The two cross beams under a vehicle's deck end in the open, at the deck's edge. Their ends need closing against spray and dirt, and against hands being cut.

- Beam: mild steel box tube, 50 x 50 mm outside, 3 mm wall, 5 mm outer corner radius, sawn square.
- The closure may add at most 3 mm to the beam's length and mustn't stand out past the tube's sides.
- It carries no load, but it has to stay on for the vehicle's life in a damp greenhouse.
- The beam is welded into a frame and powder coated afterwards. It has its own vent hole.
- Four ends a vehicle make 240 closures a year.

A plastic plug would be quick, but it leaves a gap where spray creeps in behind the coating. A welded plate seals the end for good and is coated together with the beam.

The plate is 48 mm square, 1 mm smaller than the tube on every side. That ledge holds the weld bead, so little has to be ground off to stay within the tube's outline. The plate still covers 2 mm of the 3 mm wall all round. Its 4 mm corner radius keeps the ledge even round the tube's corners.

With no load to carry, 2 mm of S235 is enough, and it keeps within the length allowed. The caps are laser-cut and tumbled to take off the burr.

CAD program (build123d, mm):

```python
"""Beam cap."""

from build123d import *

LEG_TUBE = (50, 50, 3, 5)
CAP_T = 2


def block(x, y, z, radius=0, mode=Mode.ADD):
    """A box between the given limits, with round upright edges."""
    with BuildSketch(Plane.XY.offset(z[0])) as plan:
        with Locations((sum(x) / 2, sum(y) / 2)):
            RectangleRounded(x[1] - x[0], y[1] - y[0], radius) if radius else Rectangle(x[1] - x[0], y[1] - y[0])
    extrude(plan.sketch, z[1] - z[0], mode=mode)


tube = LEG_TUBE

half = tube[0] / 2 - 1
with BuildPart() as cap:
    block((-half, half), (-half, half), (0, CAP_T), tube[3] - 1)

result = cap.part
```
